- Job: holds a small servo motor on the side of a bevel-gear case, and keeps its axis true to the gears.
- Datum: the motor's axis and the case's flat side.
- Case: a 55 mm bore on the axis; four M5 threads in a rectangle of 38 along the case by 100 across.
- Motor: 60 mm square, with a 50 mm spigot 3 mm high. Four M5x16 screws on a 70 mm circle come through its 7 mm flange.
- The bevel pinion is fitted to the motor first; it is 48.8 mm across and must pass through.
- Room: a flange on the case stands 31 mm to one side of the axis.
- Peak torque 3.7 N m, reversing. Grease inside, dust outside.
- 300 a year.

Everything here depends on one axis, so spigot, bore and motor threads are milled in one set-up from 6061-T6 plate. A 55 mm spigot, 3 mm high and 0.04 under size, centres the plate in the case. A 50 mm bore right through takes the motor's spigot and lets the 48.8 mm pinion pass with 0.6 mm to spare all round. The motor can thus come off with its pinion while the plate stays on the case.

The plate is 12 mm thick. The motor's screws reach 9 mm into it, so they hold well and do not touch the case. A thin film of liquid gasket on both faces, toward the case and toward the motor, keeps the grease in and the dust out; it is renewed whenever a joint has been opened.

It measures 68 by 120 mm and ends 30 mm from the axis on the flange's side. The long way leaves the four case screws outside the motor's square, where a key reaches them.

CAD program (FreeCAD, mm):

```python
"""Roll motor plate. Its spigot centres the motor in the gear case's bore.

The motor's axis stands at x = 93, y = 200, and x runs along the case toward its flange.
The case's flat side is z = 0; the spigot points to -z and the motor sits on the +z face.
"""

import math
import FreeCAD as App
import Part
from FreeCAD import Vector


def polar(radius, angle, centre=(0, 0)):
    return (centre[0] + radius * math.cos(math.radians(angle)), centre[1] + radius * math.sin(math.radians(angle)))


def ring(circle, count, start=0, centre=(0, 0)):
    """Evenly spaced spots on a bolt circle."""
    return [polar(circle / 2, start + 360 * k / count, centre) for k in range(count)]


def four(wide, high, centre=(0, 0)):
    """The corners of a rectangle."""
    return [(centre[0] + u * wide / 2, centre[1] + v * high / 2) for u, v in ((1, 1), (-1, 1), (-1, -1), (1, -1))]


ELBOW_RISE = 200
PLAY = 0.04                             # comes off each spigot
CLEAR = {5: 5.5}
WRIST_MOTOR = dict(spigot=(50, 3), circle=70)
CASE_BACK, CASE_FLANGE = 53, 124
ROLL_APEX, ROLL_PLATE = 93, 12
PLATE_SPIGOT = (55, 3)
ROLL_MOTOR_AT = (ROLL_APEX, ELBOW_RISE)

BOLTS = {
    "J4 plate": four(38, 100, ROLL_MOTOR_AT),
    "J4 motor": ring(WRIST_MOTOR["circle"], 4, 45, ROLL_MOTOR_AT),
}


def oblong(u0, u1, v0, v1, thick, radius):
    box = Part.makeBox(u1 - u0, v1 - v0, thick, Vector(u0, v0, 0))
    corners = [e for e in box.Edges if e.BoundBox.ZLength > thick / 2]
    return box.makeFillet(radius, corners)


def discs(d, start, end, *spots):
    return [Part.makeCylinder(d / 2, end - start, Vector(x, y, start)) for x, y in spots]


plate = oblong(CASE_BACK + 2, CASE_FLANGE - 1, ELBOW_RISE - 60, ELBOW_RISE + 60, ROLL_PLATE, 12)
spigot = discs(PLATE_SPIGOT[0] - PLAY, -PLATE_SPIGOT[1], 0, ROLL_MOTOR_AT)[0]
part = plate.fuse(spigot).removeSplitter()

holes = discs(CLEAR[5], 0, ROLL_PLATE, *BOLTS["J4 plate"])
holes += discs(5, 0, ROLL_PLATE, *BOLTS["J4 motor"])
holes += discs(WRIST_MOTOR["spigot"][0], -PLATE_SPIGOT[1], ROLL_PLATE, ROLL_MOTOR_AT)

result = part.cut(holes)
Part.show(result)
```
